Design the bar that guards the nose and front sides of a small off-road kart, and that a 90 kg person may step on (890 N). Take the middle of the kart at floor-tube height, directly below the front axle's line, as datum. The bar stands on two 25 mm frame rails, 240 mm each side and 190 mm back. Two 25 mm struts reach it from behind at 100 mm each side, 168 mm ahead and 123 mm up. A 20 mm post supports each side at 215 mm out, 7 mm ahead and 139 mm up. On each side a 22 mm tube rises from the strut's end and lands again at 231 mm out, 122 mm back and 152 mm up. Cloth straps loop round the front. It meets trees, mud and rain, and 2,000 are built yearly.

A single bent tube can reach every support. It rises from one rail, runs forward past the post, crosses the nose and returns the same way. The only cut ends are the two on the rails, where notches fit them to the 25 mm tubes, so nothing sharp faces outward.

I use 25 x 1.5 mm S355. The longest run between supports is about 230 mm, round a front corner. Taken as a straight beam, it sees 890 × 230 / 4 = 51 N m, or 83 MPa over 614 mm³. The bend adds some twist, and the yield of 355 leaves room for it.

The front corners have an 85 mm radius, blunt against shins and trees. The upper rear corners have 50 mm, which is two diameters. At least 100 mm of straight tube remains beside each bend for the bender's clamp. The bar is welded into the frame and powder coated with it.

The model, in FreeCAD:

```python
"""Bumper.

The route is drawn with X across the kart, Y backward and Z up from the ground, so the brief's datum lies at Z = FRAME_Z.
The finished piece is then moved to the tube's own origin.
"""

import math
import FreeCAD as App
import Part
from FreeCAD import Vector

TUBE = 25
WALL = 1.5
BEND_R = 50
FRAME_Z = 128
RAIL_X = 240
RAIL_POST_Y = 190
NOSE = Vector(100, -168, 251)
BUMPER_CORNER = 195
BUMPER_END_Z = 287
NOTCH_LENGTH = 60
EAR = 3  # the ends are drawn back from the rail axes, so that a notch keeps blunt ears


def way(a, b):
    return (b - a).normalize()


def bent(route, radii):
    """The route as a wire, with an arc of the given radius at each corner."""
    edges = []
    start = route[0]
    for a, b, c, r in zip(route, route[1:], route[2:], radii):
        u, v = way(b, a), way(b, c)
        half_angle = u.getAngle(v) / 2
        setback = r / math.tan(half_angle)
        middle = b + (u + v).normalize() * (r / math.sin(half_angle) - r)
        edges.append(Part.LineSegment(start, b + u * setback).toShape())
        edges.append(Part.Arc(b + u * setback, middle, b + v * setback).toShape())
        start = b + v * setback
    edges.append(Part.LineSegment(start, route[-1]).toShape())
    return Part.Wire(edges)


route = [
    Vector(RAIL_X, RAIL_POST_Y, FRAME_Z + EAR),
    Vector(RAIL_X, RAIL_POST_Y, BUMPER_END_Z),
    Vector(BUMPER_CORNER, NOSE.y, NOSE.z),
    Vector(-BUMPER_CORNER, NOSE.y, NOSE.z),
    Vector(-RAIL_X, RAIL_POST_Y, BUMPER_END_Z),
    Vector(-RAIL_X, RAIL_POST_Y, FRAME_Z + EAR),
]
path = bent(route, [BEND_R, 85, 85, BEND_R])

# The tube's own origin is the start of the route, with Z along the first leg
z = way(route[0], route[1])
x = way(route[1], route[2])
plane = App.Placement(route[0], App.Rotation(x, z.cross(x), z, "ZXY"))


def swept(radius):
    """A solid round bar along the path."""
    profile = Part.Wire([Part.makeCircle(radius)])
    profile.Placement = plane
    return path.makePipeShell([profile], True, False, 1)


piece = swept(TUBE / 2).cut(swept(TUBE / 2 - WALL))

# Notches for the frame rails
for side in (1, -1):
    rail = Part.makeCylinder(
        TUBE / 2,
        NOTCH_LENGTH,
        Vector(side * RAIL_X, RAIL_POST_Y - NOTCH_LENGTH / 2, FRAME_Z),
        Vector(0, 1, 0),
    )
    piece = piece.cut(rail)

result = piece.Solids[0]
result.Placement = plane.inverse()
Part.show(result)
```
